A robot's head turns on this part, and the head's cables pass through it.

Heights are from the top of the upper bearing, on the axis.
- Two bearings with 30 mm bore, at 0 to −7 and −25 to −32. A 3 mm spacer and a 30 x 1.5 circlip follow below.
- Gear: 34 mm bore, 8 mm thick, its top at +17, with a 4 mm nut plate under it. Four M4 screws on radius 22.5, 29° to each side of the cross line, come from above.
- Yoke: underside at +38, with a 28 mm pilot bore 3.5 deep. Four M4 screws on radius 22.5, 29° to each side of the fore-and-aft line.
- A fixed-size collar round the top has a 57 mm bore.
- Cable bundle 10.5 mm across; it leaves backward at the yoke, through a 12 mm wide notch.
- Torque 4 N m; side push 60 N at +178.
- 100 a year.

Bearings, gear and yoke must run true to one axis, so they all sit on one turned aluminium shaft. Journal, gear seat and circlip groove are cut in one chucking.

The 20 mm bore leaves the cables room to twist, and a 5 mm wall in the 30 mm journal. The push bends it with 60 × 0.178 = 10.7 N m, about 5 MPa.

A step to 34 mm rests on the upper bearing and centres the gear. Above it is a hub 56 mm across and 21 mm thick. The gear's screws are sunk 8 mm into it, so M4 x 25 passes the remaining 13 mm of hub, the gear and the nut plate. Between them lie four M4 threads for the yoke, which a 3 mm high pilot centres.

A notch 12 mm wide, 8 mm deep in the hub's top, lets the cables bend out backward under the head.

CAD program (CadQuery, mm):

```python
"""Pan shaft. Hollow for the head's cables; the gear is screwed under its hub and the yoke on top.

Here z = 0 lies 40 mm above the top of the upper bearing, which is at PLATE_TOP; +x is backward.
"""

import math
import cadquery as cq

WAY_W = 12
WAY_FLOOR = -10
WAY_X = (19, 28)
PLATE_TOP = -40
PAN_BEARING = (30, 42, 7)  # 6806-2RS
BEARING_SPAN = 32
SHAFT_BORE, SHAFT_END, GEAR_SEAT, HUB_D, HUB_Z, HUB_PILOT = 20, -79.5, 34, 56, (-23, -2), (28, 3)
HUB_SCREW_R, HUB_SCREW_ANGLE, HUB_SINK, HUB_THREAD = 22.5, 29, 8, 10
CLIP_GROOVE, CLIP_SPACER = (28.6, 1.6), 3  # DIN 471, 30 x 1.5; the spacer brings it below the housing, where it can be spread
SLIP, SINK_D = 0.04, 8  # a pilot's clearance; the counterbore of an M4 cap screw
PITCH = {2: 0.4, 3: 0.5, 4: 0.7, 5: 0.8, 6: 1, 8: 1.25}
CLEAR = {2: 2.4, 3: 3.4, 4: 4.5, 5: 5.5, 6: 6.6}
SIDES = (-1, 1)  # left, right


def sin(degrees):
    return math.sin(math.radians(degrees))


def cos(degrees):
    return math.cos(math.radians(degrees))


def polar(r, degrees):
    return r * cos(degrees), r * sin(degrees)


YOKE_SCREWS = [polar(HUB_SCREW_R, a + s * HUB_SCREW_ANGLE) for a in (0, 180) for s in SIDES]
GEAR_SCREWS = [(y, x) for x, y in YOKE_SCREWS]


def turned(profile):
    """A solid of revolution about z through (radius, z)."""
    return cq.Workplane("XZ").polyline(profile).close().revolve(360, (0, 0, 0), (0, 1, 0))


def cable_way(reach, height):
    """A slot from the pan axis backward."""
    return (
        cq.Workplane("XY", origin=((reach - WAY_W / 2) / 2, 0, WAY_FLOOR))
        .slot2D(reach + WAY_W / 2, WAY_W)
        .extrude(height)
    )


journal, groove, clip, seat = PAN_BEARING[0] / 2, CLIP_GROOVE[0] / 2, PLATE_TOP - BEARING_SPAN - CLIP_SPACER, (GEAR_SEAT - SLIP) / 2
(under, top), pilot, inner = HUB_Z, (HUB_PILOT[0] - SLIP) / 2, SHAFT_BORE / 2
tip = top + HUB_PILOT[1]

shaft = turned([
    (inner, SHAFT_END + 1), (inner + 1, SHAFT_END), (journal - 0.5, SHAFT_END), (journal, SHAFT_END + 0.5), (journal, clip - CLIP_GROOVE[1]),
    (groove, clip - CLIP_GROOVE[1]), (groove, clip), (journal, clip), (journal, PLATE_TOP), (seat - 0.3, PLATE_TOP), (seat, PLATE_TOP + 0.3), (seat, under),
    (HUB_D / 2, under), (HUB_D / 2, top), (pilot, top), (pilot, tip - 0.5), (pilot - 0.5, tip), (inner + 1, tip), (inner, tip - 1)])

# Blind metric threads, drilled three pitches deeper.
shaft = (
    shaft.copyWorkplane(cq.Workplane("XY", origin=(0, 0, top)))
    .pushPoints(GEAR_SCREWS)
    .cboreHole(CLEAR[4], SINK_D, HUB_SINK, top - under)
    .pushPoints(YOKE_SCREWS)
    .hole(4, HUB_THREAD)
    .pushPoints(YOKE_SCREWS)
    .hole(4 - PITCH[4], HUB_THREAD + 3 * PITCH[4])
)

result = shaft.cut(cable_way(WAY_X[0], tip - WAY_FLOOR))
```
